- Fixes one end of a removable avionics shelf to the rear face of a plywood cross frame.
- Datum: the frame's rear face, the centre line and the shelf's underside.
- The shelf is 3 mm thick and 76 mm wide. Two 2.9 x 13 tapping screws come down through it, 32 mm either side of centre and 6 mm behind the frame.
- On one frame the wood behind the bond reaches 12 mm below the shelf, on the other only 5.5 mm.
- A screwdriver must pass straight down at 43 mm either side of centre, 8 mm behind the frame, to a circuit board below.
- The shelf and its units weigh little over 0.1 kg, but rotors shake them at up to 150 Hz.
- Two per aircraft, 400 a year.

A screw needs depth to bite, and 3 mm plywood has none. I cut a bar of 12 x 12 mm from 12 mm plywood by laser and bond it to the frame. The 13 mm screws pass the shelf and still have 10 mm of wood. They enter through the face of the plies, where a screw holds better than between them.

The bar is 76 mm long, as wide as the shelf and no wider. Its end then lies 5 mm from the screwdriver's axis, which passes a shank of up to 10 mm. Over the full width it also gives the longest bond, which matters on the frame that offers only 5.5 mm of height.

Two 2.2 mm pilot holes go right through, 6 mm from either face, so the bar fits either way round.

The model, in CadQuery:

```python
"""Shelf cleat. No wider than the shelf, so that a driver passes it to the board's screws.

x = 0 is the centre line and y runs aft from the aircraft's nose: the frame's rear face is at y = 703.
z runs up from the bar's bottom: the shelf's underside is at z = 12.
"""

import cadquery as cq

PLY = 3
PLY_BLOCK = 12
MIDDLE_FRAME = 600
REAR_FRAME = 700
SHELF = (76, 732)
SHELF_SCREW_X = 32
CLEAT = 12
SHELF_FRAMES = (REAR_FRAME, MIDDLE_FRAME)  # the shelf is screwed to a cleat behind each


def shelf_screws(frames=SHELF_FRAMES):
    return [(side * SHELF_SCREW_X, y + PLY + CLEAT / 2) for y in frames for side in (1, -1)]


cleat = (
    cq.Workplane("XY", origin=(0, REAR_FRAME + PLY, 0))
    .box(SHELF[0], CLEAT, PLY_BLOCK, centered=(True, False, False))
    .cut(cq.Workplane("XY").pushPoints(shelf_screws([REAR_FRAME])).circle(1.1).extrude(PLY_BLOCK))
)

result = cleat
```
